This cover closes the plinth of a cabinet 648 mm wide, below its door. It comes off whenever the gas filters behind it are changed, with two screws at most.

Datum: x from the cabinet's centre, y forward from its front frame, z up from the base's underside.

- Filters of 50 mm diameter at x ±231, y 35, z 44. A hose enters the frame at x -290, z 44.
- Left: a fixed stud at x -308, z 82, with a 4 mm neck from y 1 to 2.8 and a 7 mm head.
- Right: a fixed angle inside the cover's end, with screw holes at y 22, z 44 and 72.
- The door's lower hinge: underside at z 109; a leg at x 297 to 321, 4 mm proud of the frame; an M4 nut with its screw's end at x 310, y 52, hanging to z 103.
- An inductive door sensor, range 4 mm, looks down from z 110.5 at x -309, y 52, and needs a steel target.
- Two foot rails run forward under the cover to y 62, at x ±245 to ±305, with their tops at z 0: its bottom may rest on them but not go lower.
- Painted; 800 a year.

The sensor wants steel and the filters want depth, so this is a folded tray of 1.2 mm DC01, 648 x 108 mm, with its face 65 mm ahead of the frame. That leaves 3.8 mm in front of the filters. Its top at z 108 passes 1 mm under the hinge and 2.5 mm below the sensor.

To need only two screws, the left end hooks on. A 26 mm lip there has a keyhole: push the cover on 6 mm to the right of its place, slide it left, then drive the screws at the right end. Below z 62 the lip is cut back to 10 mm for the hose.

The same slide shapes the top's right end. A notch clears the hinge's leg, and a 15 mm wide channel lets its nut travel. The top also has a 16 mm hole and four small ones at the left.

Laser cutting and bending suit all this; powder coat finishes it.

The model, in build123d:

```python
"""Valance. Here y runs backward from the frame, so the cover's face is at y -65.

VALANCE_STUD and CLIP_Z give heights from the ground, which is FLOOR below the base's underside.
"""

from itertools import pairwise
from build123d import *

WIDTH = 648
FLOOR = 18
THIN = 1.2
SEAM = 0.3
HALF = WIDTH / 2
PLINTH = 108
CLEAR = 4.5
CLIP_Y, CLIP_Z, CLIP_HOLES = -22, 76, (-14, 14)
VALANCE_STUD, VALANCE_SLIDE, VALANCE_LIP = (-308, 100), 6, 26  # its left end hooks over a stud
DOOR_FACE = -65
HINGE_X = 310
HINGE_Y = -26
NOSE_SCREW = (0, -26)
Y = Vector(0, 1, 0)
Z = Vector(0, 0, 1)
CUT = Mode.SUBTRACT
FRONT = Plane.XZ


def on(origin, normal=Z, up=None):
    """The place whose z is normal and whose y is up."""
    return Location(Plane(origin, (up or (Z if abs(normal.Z) < 1 else Y)).cross(normal), normal))


def block(xs, ys, zs, mode=Mode.ADD):
    with Locations(tuple(sum(span) / 2 for span in (xs, ys, zs))):
        Box(*(abs(b - a) for a, b in (xs, ys, zs)), mode=mode)


def rod(d, z0, z1, spots=((0, 0),), plane=Plane.XY, mode=Mode.ADD):
    with Locations(*[plane.offset((z0 + z1) / 2).location * Pos(*spot) for spot in spots]):
        Cylinder(d / 2, abs(z1 - z0), mode=mode)


def holes(d, spots, plane=Plane.XY, depth=6):
    rod(d, -depth, depth, spots, plane, CUT)


def slots(size, spots, plane, angle=0):
    with BuildSketch(plane) as outline, Locations(*spots):
        SlotOverall(*size, rotation=angle)
    extrude(outline.sketch, 4, both=True, mode=CUT)


def fold(plane, line, t, span, r=None):
    """Sheet bent square along a line, with its thickness to the left, over a span of the plane's normal."""
    r, points = r or t, [Vector(point) for point in line]
    left = [Z.cross(b - a).normalized() for a, b in pairwise(points)]
    other = [point + t * way for point, way in zip(points, [left[0], *(a + b for a, b in pairwise(left)), left[-1]])]
    with BuildSketch(plane.offset(span[0])) as section:
        Polygon(*points, *other[::-1], align=None)
        for (a, b), *corners in zip(pairwise(left), points[1:], other[1:]):
            for corner, radius in zip(corners, (r + t, r) if a.cross(b).Z > 0 else (r, r + t)):
                fillet(section.vertices().sort_by_distance(corner)[0], radius)
    extrude(section.sketch, span[1] - span[0], dir=plane.z_dir)


def tray(place, size, t, walls, lips=(0, 0, 0, 0), closed=True):
    """A folded tray by its outside sizes. Walls and their lips stand at -x, +x, -y, +y; a negative lip turns outward."""
    def side(x, wall, lip):
        top = wall - t * (lip < 0)
        return [(x, 0), (x, top), (x - lip * x / abs(x), top)][:1 + bool(wall) + bool(lip)]

    a, b = size[0] / 2, size[1] / 2
    inset = [2 * t * bool(wall) for wall in walls]
    tops = [wall - 2 * t * bool(lip) for wall, lip in zip(walls, lips)]
    with BuildPart() as p:
        fold(Plane.XZ, side(-a, walls[0], lips[0])[::-1] + side(a, walls[1], lips[1]), t, (inset[3] - b, b - inset[2]))
        fold(Plane.YZ, side(-b, walls[2], lips[2])[::-1] + side(b, walls[3], lips[3]), t, (inset[0] - a, a - inset[1]))
        for i, j, sx, sy in ((0, 2, -1, -1), (1, 2, 1, -1), (0, 3, -1, 1), (1, 3, 1, 1)):
            if closed and walls[i] and walls[j]:
                block((sx * (a - t), sx * a), (sy * (b - 2 * t), sy * b), (2 * t, tops[i]))
                block((sx * (a - 2 * t), sx * (a - t - SEAM)), (sy * (b - t), sy * b), (2 * t, tops[j]))
    add(p.part.moved(place))


depth, top = -DOOR_FACE - SEAM, Plane.XY.offset(PLINTH)
x, z = VALANCE_STUD[0] - VALANCE_SLIDE, VALANCE_STUD[1] - FLOOR
with BuildPart() as p:
    tray(on((0, DOOR_FACE, PLINTH / 2), Y), (WIDTH, PLINTH), THIN, (depth, depth - 1, depth, depth), (0, VALANCE_LIP, 0, 0))
    block((10 - HALF, VALANCE_LIP - HALF), (-5, 0), (2 * THIN, z - 20), CUT)  # clears the filter's hose
    holes(7.5, [(x, z)], FRONT)
    slots((VALANCE_SLIDE + 5, 4.6), [(x + VALANCE_SLIDE / 2, z)], FRONT)
    block((HINGE_X - 14 - VALANCE_SLIDE, HALF - THIN - 0.1), (-10, 0), (PLINTH - 3, PLINTH + 1), CUT)
    block((HINGE_X - 4.5 - VALANCE_SLIDE, HINGE_X + 4.5), (HINGE_Y + NOSE_SCREW[1] - 6, 0), (PLINTH - 3, PLINTH + 1), CUT)  # slides on round the hinge's nut
    holes(16, [(-HINGE_X, HINGE_Y)], top)
    holes(3, [(-HINGE_X + u, HINGE_Y + v) for u in (-6, 6) for v in (-14, 14)], top)
    holes(CLEAR, [(CLIP_Y, CLIP_Z - FLOOR + v) for v in CLIP_HOLES], Plane.YZ.offset(HALF))

result = p.part
```
